This heater surrounds the crucible of a silicon furnace and melts the charge. Its supply gives 60 V and at most 2,200 A; we want about 120 kW.

Zero is the ledge of the two feet that carry it, at 0 and 180 degrees. Each ledge is 140 mm wide and runs from 410 to 445 mm radius. At its inner edge rises a face of 410 mm radius, 70 mm high. Two M20 x 2.5 screws come outward through it, 40 mm up and 40 mm either side of centre, and end near 445 mm radius.

Inside turns the crucible's holder, 790 mm across below 180 mm and 810 mm above. The crucible stands from 160 to 640 mm while melting, with chunks heaped over its rim. Outside is a wall with a 940 mm bore. Stay 10 mm clear of both when hot.

Surface up to 1,750 °C, argon at 20 mbar, no contamination. 100 a year.

At 60 V, 120 kW needs 60² / 120,000 = 30 milliohms. A plain graphite tube has far less, so I slot it into a long zigzag.

The band is 900 mm outside and 850 mm inside, 20 mm clear on both sides, and runs from 180 to 750 mm. Slots 12 mm wide enter from top and bottom in turn and leave 75 mm bridges. They make two parallel branches of 16 pickets, each 74 x 25 mm. One branch is 16 x 0.012 x 495 / 1,850 = 51 milliohms, so the pair is 26. Bridges, legs and connections should bring it to about 29, to be tested.

A picket is about as wide as a bridge is high, which keeps the heating even. The slots end round, because sharp corners would start cracks.

The legs are 140 x 40 mm. They carry 0.37 A/mm² against 0.56 in the pickets, so the screwed joints stay cooler.

It is turned from a hollow billet; legs, slots and threads are then milled.

The model, in CadQuery:

```python
"""Heater."""

import cadquery as cq

SCREW_D = 20
HEATER_D, HEATER_BORE, BAND_H = 900, 850, 570
LEG_BORE, LEG_H, LEG_W = 820, 180, 140  # thicker than the band, so that the joints stay cooler
SLOTS, SLOT_W, BRIDGE = 16, 12, 75  # slots from each end
HEATER_H = LEG_H + BAND_H
SCREW_Y, SCREW_UP = 40, 40  # on the leg

heater = (
    cq.Workplane("XY")
    .circle(HEATER_D / 2)
    .extrude(HEATER_H)
    .faces(">Z")
    .workplane()
    .cboreHole(LEG_BORE, HEATER_BORE, BAND_H)
)

# only the two legs reach below the band
beside_legs = (
    cq.Workplane("XY")
    .rarray(1, LEG_W + HEATER_D, 1, 2)
    .rect(2 * HEATER_D, HEATER_D)
    .extrude(LEG_H)
)
heater = heater.cut(beside_legs)

for k in range(SLOTS):  # each cut crosses both walls, from top and bottom in turn
    slot = (
        cq.Workplane("YZ")
        .center(0, LEG_H if k % 2 else HEATER_H)
        .slot2D(2 * (BAND_H - BRIDGE), SLOT_W, 90)
        .extrude(HEATER_D, both=True)
        .rotate((0, 0, 0), (0, 0, 1), k * 180 / SLOTS)
    )
    heater = heater.cut(slot)

screws = (
    cq.Workplane("YZ")
    .pushPoints([(SCREW_Y, SCREW_UP), (-SCREW_Y, SCREW_UP)])
    .circle(SCREW_D / 2)
    .extrude(HEATER_D, both=True)
)

result = heater.cut(screws)
```
